Inside a servo motor's rear end, a circuit board with an optical sensor must be held over a turning glass disc. Heights are from the seat in the housing, a 45 mm recess with three M2.5 threads on a 39 mm circle at 30°, 150° and 270°, and a 2.2 mm hole, 2.5 mm deep, 19 mm above the axis. The disc is 26 mm across with its read face at 6 mm. It sits on a 10 mm hub with an 18 mm flange from 3.5 to 5 mm. The sensor is 0.9 mm high and reads at 1.25 to 2.25 mm, up to 0.4 mm off its track. The board has 2.7 mm holes over the threads and 2.1 mm holes at 0° and 180° on the same circle. A greased bearing behind the seat may throw oil. Parts reach 115 °C; 20,000 are built yearly.

The reading gap decides the height. Posts of 8.6 mm put the sensor 1.7 mm from the disc, near the middle of its range. PPS with 40% glass holds that size at 115 °C, and injection moulding makes posts, pegs and shields in one shot.

Sideways, the 44.8 mm base can shift 0.1 mm in its recess and the board 0.05 mm on its two 2 mm pegs, well inside 0.4 mm. A third peg underneath sets the angle. The three posts are hollow, so one set of screws clamps board and holder together.

Against oil, a collar stands round the hub with a 0.3 mm gap and ends 0.5 mm under its flange. A taller rim outside the flange ends 0.5 mm under the disc and catches what the flange throws off. One side of the base is cut flat at 21.8 mm. The gate is there, so its stub can't touch the recess.

CAD program (OpenSCAD, mm):

```openscad
// Encoder holder.

$fn = 96;
eps = 0.01;

LEAD_IN = 0.4;
CLEARANCE_2_5 = 2.9;
ENCODER_AT = 61;
ENCODER_SEAT_D = 45;
HUB_D = 10;
HUB_FLANGE_D = 18;
HUB_FLANGE_T = 1.5;
DISC_T = 1;
DISC_AT = 66;
SENSOR_H = 0.9;
READ_GAP = 1.7;  // the reflective sensor reads at 1.25 to 2.25, and up to 0.4 off its track
HOLDER_T = 1.5;
HOLDER_PLAY = 0.2;
HOLDER_FLAT = 21.8;  // keeps the gate's stub inside the pilot's circle
// the holder's labyrinth: round the hub, under its flange and the disc, wall
BAFFLE_GAP = 0.3;
BAFFLE_CLEAR = 0.5;
BAFFLE_WALL = 1.3;
POST_D = 5.4;
POST_PCD = 39;
POST_ANGLES = [30, 150, 270];
PEG_D = 2;
PEG_L = 2;
PEG_Y = 19;
BOARD_PEG_ANGLES = [0, 180];
BOARD_AT = DISC_AT + DISC_T + READ_GAP + SENSOR_H;

height = BOARD_AT - ENCODER_AT;
bore = HUB_D / 2 + BAFFLE_GAP;
under_disc = DISC_AT - BAFFLE_CLEAR - ENCODER_AT;

function slope(length, angle) = length * tan(angle);

module at_polar(radius, angles) {
    for (a = angles)
        rotate([0, 0, a]) translate([radius, 0, 0]) children();
}

// Half section of a ring that tapers towards its top.
module baffle_section(r, top) {
    lean = slope(top, 1);
    polygon([
        [r, 0],
        [r + BAFFLE_WALL, 0],
        [r + BAFFLE_WALL - lean, top],
        [r + lean, top]
    ]);
}

module base() {
    floor_r = (ENCODER_SEAT_D - HOLDER_PLAY) / 2;
    floor_start = bore + BAFFLE_WALL / 2;  // inside the collar's wall
    difference() {
        rotate_extrude($fn = 180) {
            translate([floor_start, 0]) square([floor_r - floor_start, HOLDER_T]);
            // labyrinth against the bearing's oil and dust: a collar close round the hub,
            // and a rim that catches what its flange throws off
            baffle_section(bore, under_disc - HUB_FLANGE_T);
            baffle_section(HUB_FLANGE_D / 2 + BAFFLE_CLEAR, under_disc);
        }
        translate([HOLDER_FLAT, -ENCODER_SEAT_D / 2, -1])
            cube([ENCODER_SEAT_D, ENCODER_SEAT_D, HOLDER_T + 2]);
    }
}

module post_hole() {
    r = CLEARANCE_2_5 / 2;
    translate([0, 0, -eps])
        cylinder(h = height + 2 * eps,
                 r1 = r + slope(eps, 0.5),
                 r2 = r - slope(height + eps, 0.5));
}

module board_peg() {
    r = PEG_D / 2;
    rotate_extrude()
        polygon([
            [0, 0],
            [r + slope(height, 3), 0],
            [r, height],
            [r, height + PEG_L - LEAD_IN],
            [r - LEAD_IN, height + PEG_L],
            [0, height + PEG_L]
        ]);
}

difference() {
    union() {
        base();
        at_polar(POST_PCD / 2, POST_ANGLES)
            cylinder(h = height, r1 = POST_D / 2 + slope(height, 1), r2 = POST_D / 2);
        // two pegs put the board's sensor over the track, and a third clocks the holder in the housing
        at_polar(POST_PCD / 2, BOARD_PEG_ANGLES) board_peg();
        translate([0, PEG_Y, -PEG_L])
            cylinder(h = PEG_L + eps, r1 = PEG_D / 2 - 0.1, r2 = PEG_D / 2 + 0.1 * eps / PEG_L);
    }
    at_polar(POST_PCD / 2, POST_ANGLES) post_hole();
}
```
